- 12,000 a year: one at each end of a permanent-magnet rotor.
- It closes the end of the magnet rows, and offers metal that can be drilled away to balance the rotor.
- Datum: rotor axis and the end face of the core.
- Shaft: 14.00 mm.
- Against the core's end lie the magnets, from 24.2 to 29.8 mm across. The ring must not lead their flux from pole to pole.
- A 0.2 mm aramid band with a bore of 29.8 mm is wound over magnets and ring, and bonded to both.
- The stator's bore is 31 mm. Beyond the core, 3 mm of length is free at the front, up to a 21 mm collar on the shaft, and about 6 mm at the rear.
- Speed up to 6,000 rpm; rotor bonded with epoxy.

The ring touches the magnets' ends, so steel would short their flux. Brass does not, and it is dense, so a small hole corrects much: 3 mm across and 2 mm deep at radius 12.5, clear of the collar, takes out 0.12 g, or 1.5 g mm. C360 cuts cleanly, and a plain ring is turned from bar and faced on the parted side.

The bore of 14.06 mm leaves 0.03 mm all round for epoxy on the shaft. The outside, 29.74 mm, leaves the same under the band and covers the magnets almost to their rim. At 3 mm thick the ring fills the front gap up to the collar, and has depth for balancing holes. Both rims are chamfered 0.3 mm.

The model, in CadQuery:

```python
"""Balance ring."""

import cadquery as cq

EDGE = 0.3  # small chamfer
BOND = 0.03  # glue line
CORE_D = 24.2
CORE_BORE = 14.06
MAGNET_T = 2.8
ROTOR_D = CORE_D + 2 * MAGNET_T
BALANCE_T = 3
BALANCE_D = ROTOR_D - 2 * BOND

result = (
    cq.Workplane("XY")
    .circle(BALANCE_D / 2)
    .circle(CORE_BORE / 2)
    .extrude(BALANCE_T)
    .faces("|Z")
    .edges()
    .chamfer(EDGE)
)
```
